The upper front of a robot's torso, from the neck across both shoulders, needs a removable cover. Datum: neck axis and, for height, the shoulder axis. A 66 mm sleeve turns on the neck axis; a flat rubber ring, 76 mm outside and 1.5 mm thick, wipes it at a height of 94 mm. Drives of 84 mm diameter, each wound with 3 mm foam tape, leave sideways on the shoulder axis. The back cover meets this one 2 mm behind the neck axis, with screw holes 56 mm either side at a height of 67 mm; its gutter reaches 9 mm forward behind the wall. The chest cover's upper edge runs level, 50 mm high, to 66 mm out on either side, then down to -34 at 120 and -66 at 190; its lip rises 9 mm above that edge, behind this cover's wall. A 130 g camera is bonded on by a holder 28 mm wide, its middle 66 mm to the robot's right, which reaches from 14 to 44 mm high. The robot stands in the rain, and 50 are built a year.

Three openings and two seams leave little but a curved shell, so I print it in PA12 powder with a 2.5 mm wall, and fill and paint it.

The neck opening is 68 mm, 1 mm clear of the sleeve all round. A thicker collar there holds a groove 1.3 mm high, which squeezes the 1.5 mm rubber ring by 0.2 mm; the back cover has the other part of that groove. The two shoulder openings are 88 mm, 2 mm clear of the drives, which squeezes the foam tape by 1 mm, with a raised rim round each.

The lower edge follows the chest cover's, 0.6 mm higher. Two bosses of 7 mm, with blind 2.3 mm pilot holes, end at the rear seam. Their screws come from behind, so no head shows in front and no hole lets rain in. A bar with five shallow slots stands out below the neck.

At 66 mm from the neck axis the camera has too little to hold on to. Only a corner of its holder, about 75 of 840 mm², lies on this cover; the rest lies over the chest cover, and glue there would tie the two covers together. So I ask the camera's designer to move it 40 mm outward, to 106 mm from the neck axis, and to cut the holder's back to the curve there. The whole holder then lies on this cover, 2 mm clear of the seam, and the cover needs no change of shape for it.

The part in CadQuery (millimetres):

```python
"""Yoke cover, in the robot's coordinates: z is up from the ground and the front faces -y. The neck axis is at x = 0, y = 10, and the shoulder axis at z = 1450."""

import math
import cadquery as cq

SPINE_Y, SHOULDER_Z = 10, 1450
PILOT_HOLE = 2.3  # for ST2.9 screws in nylon
FOIL_T = 1.5
SQUEEZE = 0.2
RING_X = 134
WALL, SEAM = 2.5, 0.6


def centred(*rows):
    return tuple((z, -half, half, front, back, full) for z, half, front, back, full in rows)


TORSO = centred(
    (1189, 85, -48, 93, 3), (1215, 91, -55, 96, 3), (1250, 101, -64, 99, 3), (1312, 121, -80, 105, 3),
    (1370, 143, -92, 111, 3.1), (1412, 163, -95, 113, 3.3), (1452, 170, -89, 111, 3.6), (1490, 169, -73, 100, 3.6),
    (1510, 156, -57, 87, 3.3), (1525, 112, -43, 69, 2.8), (1537, 66, -33, 55, 2.3), (1549, 42, -30, 51, 2),
)
TORSO_SPLIT = 12
CHEST_EDGE = ((66, 1500), (120, 1416), (190, 1384))
CHEST_EDGE_R = 12
POST_X, POST_Z, POST_D = 56, 1517, 7
SEAL_D, SEAL_Z = 76, 1544
COLLAR_D, COLLAR_Z = 68, 1541
SOCKET_D = 84 + 2 * 2
RIM_D, RIM_HIGH, RIM_FACE = 100, 2, 169.8
BAR_HALF, BAR_LOW, BAR_HIGH, BAR_FRONT = 34, 1507, 1521, -63


def section(z, x0, x1, y0, y1, full):
    """A rounded outline at height z, from two splines with evenly spaced points."""

    def curve(v):
        return math.copysign(abs(v) ** (2 / full), v)

    def place(t):
        return cq.Vector(
            (x0 + x1) / 2 + (x1 - x0) / 2 * curve(math.cos(t)),
            (y0 + y1) / 2 + (y1 - y0) / 2 * curve(math.sin(t)),
            z,
        )

    edges = []
    spans, sweep = 12, math.pi
    for first in (math.pi / 4, math.pi / 4 + sweep):
        fine = [place(first + k * sweep / 400) for k in range(401)]
        run = [0.0]
        for a, b in zip(fine, fine[1:]):
            run.append(run[-1] + (b - a).Length)
        points = [fine[0]]
        for k in range(1, spans):
            s = run[-1] * k / spans
            i = next(i for i in range(400) if run[i + 1] > s)
            points.append(fine[i] + (fine[i + 1] - fine[i]) * ((s - run[i]) / (run[i + 1] - run[i])))
        points.append(fine[-1])
        ways = [
            (place(t + 0.001) - place(t - 0.001)).normalized() * (run[-1] / spans)
            for t in (first, first + sweep)
        ]
        edges.append(
            cq.Edge.makeSpline(points, tangents=ways, parameters=[float(k) for k in range(spans + 1)], scale=False)
        )
    return cq.Wire.assembleEdges(edges)


def even(rows, fewest):
    """Rows at even steps, on curves that pass through the given ones and never overshoot them."""
    steps = [
        math.hypot(b[0] - a[0], max(abs(v - u) for u, v in zip(a[1:5], b[1:5])))
        for a, b in zip(rows, rows[1:])
    ]
    rates = [[(v - u) / h for u, v in zip(a, b)] for a, b, h in zip(rows, rows[1:], steps)]
    slopes = [
        rates[0],
        *([2 * p * q / (p + q) if p * q > 0 else 0 for p, q in zip(a, b)] for a, b in zip(rates, rates[1:])),
        rates[-1],
    ]
    out, count = [], min(max(round(sum(steps) / 18), fewest), 26)
    for i in range(count):
        s, k = i * sum(steps) / (count - 1), 0
        while k < len(steps) - 1 and s > steps[k]:
            s, k = s - steps[k], k + 1
        t, h = s / steps[k], steps[k]
        out.append([
            (1 + 2 * t) * (1 - t) ** 2 * a + t * (1 - t) ** 2 * h * p + t * t * (3 - 2 * t) * b + t * t * (t - 1) * h * q
            for a, b, p, q in zip(rows[k], rows[k + 1], slopes[k], slopes[k + 1])
        ])
    return out


def body(rows, wall=0.0):
    """A smooth solid through the rows; with a wall, the room inside it, which runs past an open end."""
    given = [list(r) for r in rows]
    rows = given
    if wall:

        def slope(k, i):
            a, b = given[max(k - 1, 0)], given[min(k + 1, len(given) - 1)]
            return (b[i] - a[i]) / (b[0] - a[0])

        rows = [
            [r[0], *(r[i] + wall * math.hypot(1, slope(k, i)) * (1 if i % 2 else -1) for i in range(1, 5)), r[5]]
            for k, r in enumerate(given)
        ]
        rows[0][0] -= 1
        rows[-1][0] += 1
    return cq.Workplane(obj=cq.Solid.makeLoft([section(*r) for r in even(rows, 10)]))


def arm_sockets(d):
    return [
        cq.Workplane("YZ", origin=(side * (RING_X - 2), SPINE_Y, SHOULDER_Z)).circle(d / 2).extrude(side * 60)
        for side in (1, -1)
    ]


def torso_shell(mid_wall):
    """With a raised rim round each arm's socket, and a grooved collar for the neck's seal."""
    shell = body(TORSO).cut(body(TORSO, WALL))

    # flattened to a width of 340
    raised = body(TORSO, -RIM_HIGH).intersect(
        cq.Workplane("XY").box(2 * RIM_FACE, 1000, SHOULDER_Z + RIM_D, centered=(True, True, False))
    )
    for socket in arm_sockets(RIM_D):
        shell = shell.union(raised.intersect(socket).cut(mid_wall))

    collar = mid_wall.intersect(
        cq.Workplane("XY", origin=(0, 0, COLLAR_Z)).rect(1000, 1000).extrude(TORSO[-1][0] - 1 - COLLAR_Z)
    )
    shell = shell.union(collar)

    for socket in arm_sockets(SOCKET_D):
        shell = shell.cut(socket)
    neck_opening = cq.Workplane("XY", origin=(0, SPINE_Y, COLLAR_Z - 20)).circle(COLLAR_D / 2).extrude(40)
    groove = (
        cq.Workplane("XY", origin=(0, SPINE_Y, SEAL_Z + SQUEEZE / 2))
        .circle((SEAL_D + 0.4) / 2)
        .extrude(FOIL_T - SQUEEZE)
    )
    return shell.cut(neck_opening).cut(groove)


def below_chest_edge(by=0.0):
    half = [(190, 1100)] + [(x, z + by) for x, z in CHEST_EDGE[::-1]]
    return (
        cq.Workplane("XZ", origin=(0, 20, 0))
        .polyline(half + [(-x, z) for x, z in half[::-1]])
        .close()
        .extrude(200)
        .edges("|Y")
        .filter(lambda e: abs(e.Center().x) < 150)
        .fillet(CHEST_EDGE_R)
    )


def make_yoke_cover():
    mid_wall = body(TORSO, WALL / 2)
    front = cq.Workplane("XZ", origin=(0, TORSO_SPLIT, 0)).rect(1000, 4000).extrude(500)
    cover = torso_shell(mid_wall).intersect(front).cut(below_chest_edge(SEAM))

    # the slotted bar below the collar
    bar_z = (BAR_LOW + BAR_HIGH) / 2
    bar = (
        cq.Workplane("XZ", origin=(0, 0, bar_z))
        .rect(2 * BAR_HALF, BAR_HIGH - BAR_LOW)
        .extrude(-BAR_FRONT)
        .edges("|Y")
        .fillet(4)
        .cut(mid_wall)
    )
    slots = (
        cq.Workplane("XZ", origin=(0, BAR_FRONT + 3, bar_z))
        .rarray(12, 1, 5, 1)
        .rect(8, BAR_HIGH - BAR_LOW - 8)
        .extrude(3)
        .edges("|Y")
        .fillet(1.5)
    )
    cover = cover.union(bar).cut(slots)

    # bosses from the split out to the skin, each with a blind pilot hole
    spots = [(POST_X, POST_Z), (-POST_X, POST_Z)]
    posts = (
        cq.Workplane("XZ", origin=(0, TORSO_SPLIT, 0))
        .pushPoints(spots)
        .circle(POST_D / 2)
        .extrude(200)
        .intersect(mid_wall)
    )
    pilots = (
        cq.Workplane("XZ", origin=(0, TORSO_SPLIT + 1, 0))
        .pushPoints(spots)
        .circle(PILOT_HOLE / 2)
        .extrude(12.5)
    )
    return cover.union(posts).cut(pilots)


result = make_yoke_cover()
```
